In a compact servo, a wheel has to turn around a fixed tower that stands in its middle. With z = 0 at the underside of its teeth, the tower is 9.6 mm across and ends at z = 5.1, under a 0.2 mm shim. The wheel must sit fast on a pinion above it: 12 teeth, module 0.5, shift +0.4, turned down to 6.5 mm across from z = 5.3 to 7.8. It is driven at 57:13 by a pinion of 13 teeth, module 0.4, 20°, shifted +0.4, 14.0 mm away, with teeth from z = -0.3 to 2.2. On that same neighbouring axis another wheel turns just below z = -0.3, and a 9.66 mm pinion turns above z = 2.4. Stall torque is about 0.9 N·m; the train is greased, and 3,000 sets are made a year.

Teeth and hub lie at different heights with the tower between them, so the wheel becomes a bell. It is turned from 16MnCr5, broached, hobbed and case-hardened.

The 57 teeth, shifted -0.4, are 2 mm wide. That fits between the wheel below and the 9.66 mm pinion above, with 0.3 and 0.4 mm to spare. Their load is small: 0.9 / 0.0114 = about 79 N.

The bell's bore is 10.4 mm, 0.4 mm clear of the tower all round, and its wall is 1.1 mm. At 12.6 mm outside it stays well clear of the neighbouring pinion.

The roof is 2.5 mm thick, the full length of the pinion's seat. Its hole follows the pinion's shortened teeth, 0.02 mm tight over the tips and 0.02 mm free at each flank, with a lead-in at the top where the pinion enters. A shallow dish, 19 mm across and 0.8 deep, is turned in the underside.

The part in FreeCAD (millimetres):

```python
"""Second wheel. Its bell stands over the fixed tower.
Sizes that end in _Z are heights in the servo; the part's own z = 0, the underside of its teeth, lies at GEAR_2_Z."""

import FreeCAD as App
import Part
from FreeCAD import Vector
from math import acos, cos, hypot, pi, radians, sin, tan

LEAD_IN, EDGE_BREAK, PRESS = 0.3, 0.15, 0.02
PRESSURE_ANGLE, SHIFT = 20, 0.4


class Teeth:
    def __init__(self, module, count, shift, thinning):
        self.module = module
        self.count = count
        self.shift = shift
        self.thinning = thinning


WHEEL_2 = Teeth(0.4, 57, -SHIFT, 0.02)
PINION_2 = Teeth(0.5, 12, SHIFT, 0.02)
GEAR_2_Z, WHEEL_2_T, BELL_D, BELL_BORE, BELL_ROOF_Z, BELL_TOP_Z, SPIGOT_2_D = 35.4, 2, 12.6, 10.4, 40.7, 43.2, 6.5
DISH_2_D = 19
DISH_2_DEPTH = 0.8
HUB_TOOTH, HUB_LEAD, HUB_PLAY = 0.35, 0.45, 0.02  # the spline by which each wheel sits on its pinion: depth, lead-in, play at each flank


def polar(r, angle):
    return Vector(r * cos(angle), r * sin(angle), 0)


def arc(start, middle, end):
    return Part.Arc(start, middle, end).toShape()


def spline(points):
    curve = Part.BSplineCurve()
    curve.interpolate(points)
    return curve.toShape()


def tip_d(teeth):
    return teeth.module * (teeth.count + 2 + 2 * teeth.shift)


def root_d(teeth):
    return teeth.module * (teeth.count - 2.5 + 2 * teeth.shift)


def half_tooth(teeth, r):
    """Half the angle that a tooth spans at radius r."""
    m, z, x, alpha = teeth.module, teeth.count, teeth.shift, radians(PRESSURE_ANGLE)
    roll = acos(min(m * z / 2 * cos(alpha) / r, 1))
    return (m * (pi / 2 + 2 * x * tan(alpha)) - teeth.thinning) / (m * z) + tan(alpha) - alpha - (tan(roll) - roll)


def gear_sketch(teeth):
    """Involute teeth with round roots; one tooth points along +x."""
    m, z, alpha = teeth.module, teeth.count, radians(PRESSURE_ANGLE)
    tip, root, pitch = tip_d(teeth) / 2, root_d(teeth) / 2, m * z / 2
    foot = hypot(pitch * cos(alpha), max(pitch * sin(alpha) - m * (1 - teeth.shift) / sin(alpha), 0))
    radii = [foot + (tip - foot) * (k / 5) ** 1.5 for k in range(6)]
    edges = []
    for k in range(z):
        mid, following = 2 * pi * k / z, 2 * pi * (k + 1) / z
        rise = [polar(r, mid - half_tooth(teeth, r)) for r in radii]
        fall = [polar(r, mid + half_tooth(teeth, r)) for r in radii[::-1]]
        edges += [
            spline(rise),
            arc(rise[-1], polar(tip, mid), fall[0]),
            spline(fall),
            arc(fall[-1], polar(root, (mid + following) / 2), polar(foot, following - half_tooth(teeth, foot))),
        ]
    return Part.Face(Part.Wire(edges))


def hub_bore(spigot_d):
    return round(spigot_d - 2 * HUB_TOOTH, 1)


def hub_spline(pinion, spigot_d):
    """A wheel's broached hole, tight on the tips of its pinion's shortened teeth and free at their flanks."""
    inner, outer = hub_bore(spigot_d) / 2, (spigot_d - PRESS) / 2
    radii = (inner, (inner + outer) / 2, outer)
    spans = [half_tooth(pinion, r) + HUB_PLAY / r for r in radii]
    edges = []
    for k in range(pinion.count):
        mid, following = 2 * pi * k / pinion.count, 2 * pi * (k + 1) / pinion.count
        rise = [polar(r, mid - span) for r, span in zip(radii, spans)]
        fall = [polar(r, mid + span) for r, span in zip(radii, spans)][::-1]
        edges += [
            arc(*rise),
            arc(rise[-1], polar(outer, mid), fall[0]),
            arc(*fall),
            arc(fall[-1], polar(inner, (mid + following) / 2), polar(inner, following - spans[0])),
        ]
    return Part.Face(Part.Wire(edges))


def hub_hole(pinion, spigot_d, length):
    """The splined hole from z = 0 to length, with a lead-in over its whole depth at the top, to be subtracted."""
    hole = hub_spline(pinion, spigot_d).extrude(Vector(0, 0, length))
    depth = HUB_LEAD + EDGE_BREAK
    lead = Part.makeCone(hub_bore(spigot_d) / 2 - EDGE_BREAK, hub_bore(spigot_d) / 2 + HUB_LEAD, depth, Vector(0, 0, length - depth))
    return hole.fuse(lead).removeSplitter()


height = BELL_TOP_Z - GEAR_2_Z
bell = Part.makeCylinder(BELL_D / 2, height)
bell = bell.makeChamfer(LEAD_IN, [e for e in bell.Edges if e.CenterOfMass.z > height - 1e-3])

gear = gear_sketch(WHEEL_2).extrude(Vector(0, 0, WHEEL_2_T))
gear = gear.fuse(bell).removeSplitter()
gear = gear.cut(Part.makeCylinder(BELL_BORE / 2, BELL_ROOF_Z - GEAR_2_Z))
gear = gear.cut(Part.makeCylinder(DISH_2_D / 2, DISH_2_DEPTH))
gear = gear.cut(hub_hole(PINION_2, SPIGOT_2_D, height))

result = gear.removeSplitter()
Part.show(result)
```
